- Outer half of the shell round a robot's left elbow; moves with the forearm.
- Datum: elbow axis at the arm's middle; x outward, y back, z up.
- Bracket inside: reaches x = 43.2. It has M3 threads in a face at x = 39, z = −35, y = 14 and 26. A 4 mm cable comes out of it on the axis and runs down over it, out to about x = 45.
- Upper arm: ends in a barrel of 34 mm radius round the axis, out to x = 34.4. The elbow bends 150°, which leaves 30° between the arms, and 15° back.
- Inner half: 0.6 mm seam at x = 0; its 2.9 mm screws arrive at (y, z) = (42, −47) and (−3, −49).
- Forearm cover: turns just below z = −56, about an upright axis at y = 20; it is round there, 68 mm across.
- A trim disc, 42 mm across and 1.5 thick, is stuck on the axis.
- Knocks against tables. 100 a year.

This cover is a cheek beside the upper arm's barrel and half a socket beneath it. The cheek starts at x = 35, 0.6 mm from the barrel's end, and its outside is at x = 49. With a wall of 2.5 mm that leaves about 3 mm over the bracket near the axis, of which the cable leaves about 1 mm free, and less lower down, where the cover slopes inward. The socket's radius is 34.8 mm, so the barrel turns with 0.8 mm to spare. At the front it is cut back at 15°, this arm's half of the angle left at full bend.

Two M3 screws go down hollow bosses into the bracket and carry the cover. Their wells go down to x = 41; that leaves 2 mm under the heads, and M3 × 6 screws enter the bracket by 4 mm. With 3 mm there, the lower edges of the heads would stand up to about half a millimetre out of the sloping outside; 1 mm deeper, they lie below it. Two pillars at the seam take the inner half's screws. The trim disc sits in a recess cut 1.2 mm into the middle of the cheek, which centres it. Behind it only 1.3 mm of wall is left, so the disc has to share a knock there. The cheek curves away, so at the front and below a plain recess would be about half a millimetre deep or less; the disc's edge would stand 1 to 1.4 mm proud there, and a table could catch it. So a rim is raised round the recess, up to x = 49.3, and slopes away outward at 45°. It makes the recess 1.5 mm deep all round, and the disc lies flush in it.

The socket, bosses and pillars point different ways, so it is sintered from PA12 powder without draft, then painted.

CAD program (CadQuery, mm):

```python
"""Left outer elbow cover."""

import math
import cadquery as cq

ELBOW_OFFSET = 20  # the elbow lies ahead of both arm axes
ELBOW_DROP = 56  # from the elbow to the wrist yaw seam
WALL = 2.5  # of every cover
SEAM = 0.6  # between two covers
ELBOW_ROWS = [
    (0.5 - ELBOW_DROP, -36, 36, -15, 55, 2), (-44, -42, 42, -19, 54, 2.6), (-26, -48, 48, -29, 47, 3.6),
    (0, -49, 49, -36, 38, 5), (35, -49, 49, -36, 38, 5)]
ELBOW_R, ELBOW_CHEEK_R, ELBOW_SLOT = 34, 30, 35
ELBOW_FOLD = 15  # half the angle left between the arms at full bend
CLEARANCE = 3.4  # for M3
COUNTERBORE = 6.2
FAR = 400


def sin(angle):
    return math.sin(math.radians(angle))


def cos(angle):
    return math.cos(math.radians(angle))


def evenly(rows, count):
    """Rows at even steps, on curves that pass through the given rows and never overshoot them."""
    steps = [math.hypot(b[0] - a[0], max(abs(v - u) for u, v in zip(a[1:], b[1:]))) for a, b in zip(rows, rows[1:])]
    rates = [[(v - u) / h for u, v in zip(a, b)] for a, b, h in zip(rows, rows[1:], steps)]
    slopes = [rates[0], *([2 * p * q / (p + q) if p * q > 0 else 0 for p, q in zip(a, b)] for a, b in zip(rates, rates[1:])), rates[-1]]
    out = []
    for i in range(count):
        s, k = i * sum(steps) / (count - 1), 0
        while k < len(steps) - 1 and s > steps[k]:
            s, k = s - steps[k], k + 1
        t, h = s / steps[k], steps[k]
        out.append([(1 + 2 * t) * (1 - t) ** 2 * a + t * (1 - t) ** 2 * h * p + t * t * (3 - 2 * t) * b + t * t * (t - 1) * h * q
                    for a, b, p, q in zip(rows[k], rows[k + 1], slopes[k], slopes[k + 1])])
    return out


def neighbours(rows):
    return [(rows[max(k - 1, 0)], row, rows[min(k + 1, len(rows) - 1)]) for k, row in enumerate(rows)]


def oval(z, x0, x1, y0, y1, fullness):
    """One section of an oval body, as a front and a rear spline."""
    x, y, half, edges = (x0 + x1) / 2, (y0 + y1) / 2, (x1 - x0) / 2, []
    for high in (y1 - y, y0 - y):
        fine = [cq.Vector(x + half * math.copysign(abs(cos(t)) ** (2 / fullness), cos(t)),
                          y + high * abs(sin(t % 180)) ** (2 / fullness), z) for t in range(181)]
        run = [0]
        for a, b in zip(fine, fine[1:]):
            run.append(run[-1] + (b - a).Length)
        points = [fine[0]]
        for k in range(1, 10):
            s = run[-1] * k / 10
            i = sum(r <= s for r in run) - 1
            points.append(fine[i] + (fine[i + 1] - fine[i]) * ((s - run[i]) / (run[i + 1] - run[i])))
        points.append(fine[-1])
        ways = [cq.Vector(0, math.copysign(run[-1] / 10, way * high), 0) for way in (1, -1)]
        edges.append(cq.Edge.makeSpline(points, tangents=ways, parameters=[float(k) for k in range(11)], scale=False))
    return cq.Wire.assembleEdges(edges)


def oval_body(rows, wall=0.0, count=14):
    """A smooth solid through oval rows; with a wall, the room inside it, which runs past open ends."""
    rows = evenly(rows, count)
    if wall:
        rows = [[row[0], *(row[i] + wall * math.hypot(1, (b[i] - a[i]) / (b[0] - a[0])) * (1 if i % 2 else -1) for i in range(1, 5)), row[5]]
                for a, row, b in neighbours(rows)]
        rows[0][0] -= 0.5
        rows[-1][0] += 0.5
    return cq.Workplane(obj=cq.Solid.makeLoft([oval(*row) for row in rows]))


def elbow_body(wall=0.0):
    cheek, foot = ELBOW_CHEEK_R - wall, 42 - wall
    lean = math.degrees(math.atan2(-50, ELBOW_OFFSET))
    spread = math.degrees(math.acos((cheek - foot) / math.hypot(ELBOW_OFFSET, 50)))

    def on_cheek(angle):
        return cheek * cos(angle), cheek * sin(angle)

    def on_foot(angle):
        return ELBOW_OFFSET + foot * cos(angle), -50 + foot * sin(angle)

    side = (
        cq.Workplane("YZ")
        .moveTo(*on_cheek(lean - spread))
        .lineTo(*on_foot(lean - spread))
        .threePointArc(on_foot(lean), on_foot(lean + spread))
        .lineTo(*on_cheek(lean + spread))
        .threePointArc(on_cheek(lean + 180), on_cheek(lean - spread))
        .close()
        .extrude(FAR, both=True)
    )
    top = (
        cq.Workplane("XY", origin=(0, 0, -40))
        .box(2 * FAR, 2 * FAR, FAR + 40, centered=(True, True, False))
        .cut(side)
    )
    return oval_body(ELBOW_ROWS, wall, 9).cut(top, clean=False)


def rods(points, d, start, end):
    """Cylinders along X through points (y, z)."""
    return cq.Workplane("YZ", origin=(start, 0, 0)).pushPoints(points).circle(d / 2).extrude(end - start)


ELBOW_SCREW_X = 39
ELBOW_SCREWS = [(14, -35), (26, -35)]  # M3 x 6, with their heads below the sloping outside
ELBOW_TIES = [(42, -47), (-3, -49)]  # thread-forming screws, 2.9 x 9.5
ELBOW_CAP_R = 21

# the room inside, round the pillars for the ties' tips and the bosses under the screws' heads
room = (
    elbow_body(WALL)
    .cut(rods(ELBOW_TIES, 2.5 * 2.9, SEAM / 2, 170), clean=False)
    .cut(rods(ELBOW_SCREWS, COUNTERBORE + 3.2, ELBOW_SCREW_X, 170), clean=False)
)

fold = 80 * sin(ELBOW_FOLD), 80 * cos(ELBOW_FOLD)
sweep = (
    cq.Workplane("YZ")
    .polyline([(1, 0), (1 - fold[0], -fold[1]), (-80, -fold[1]), (-80, 60), (80, 60), (80, -22), (30, -16)])
    .close()
    .extrude(ELBOW_SLOT, both=True)
)

# the rim round the trim disc, flush with it
rim = cq.Solid.makeCone(ELBOW_CAP_R + 1.5, ELBOW_CAP_R + 5.5, 4, cq.Vector(49.3, 0, 0), cq.Vector(-1, 0, 0))
outer_half = cq.Workplane("XY", origin=(SEAM / 2, 0, 0)).box(FAR, 2 * FAR, 2 * FAR, centered=(False, True, True))

result = (
    elbow_body()
    .union(cq.Workplane(obj=rim), clean=False)
    .intersect(outer_half, clean=False)
    .cut(room, clean=False)
    .cut(rods(ELBOW_TIES, 2.3, SEAM / 2 - 0.5, SEAM / 2 + 7.5), clean=False)
    .cut(rods(ELBOW_SCREWS, CLEARANCE, ELBOW_SCREW_X - 0.5, ELBOW_SCREW_X + 2.5), clean=False)
    .cut(rods(ELBOW_SCREWS, COUNTERBORE, ELBOW_SCREW_X + 2, 170), clean=False)
    .cut(sweep, clean=False)
    .cut(rods([(0, 0)], 2 * ELBOW_R + 1.6, -ELBOW_SLOT, ELBOW_SLOT), clean=False)
    .cut(rods([(0, 0)], 2 * ELBOW_CAP_R + 0.6, 47.8, 60), clean=False)
)
```
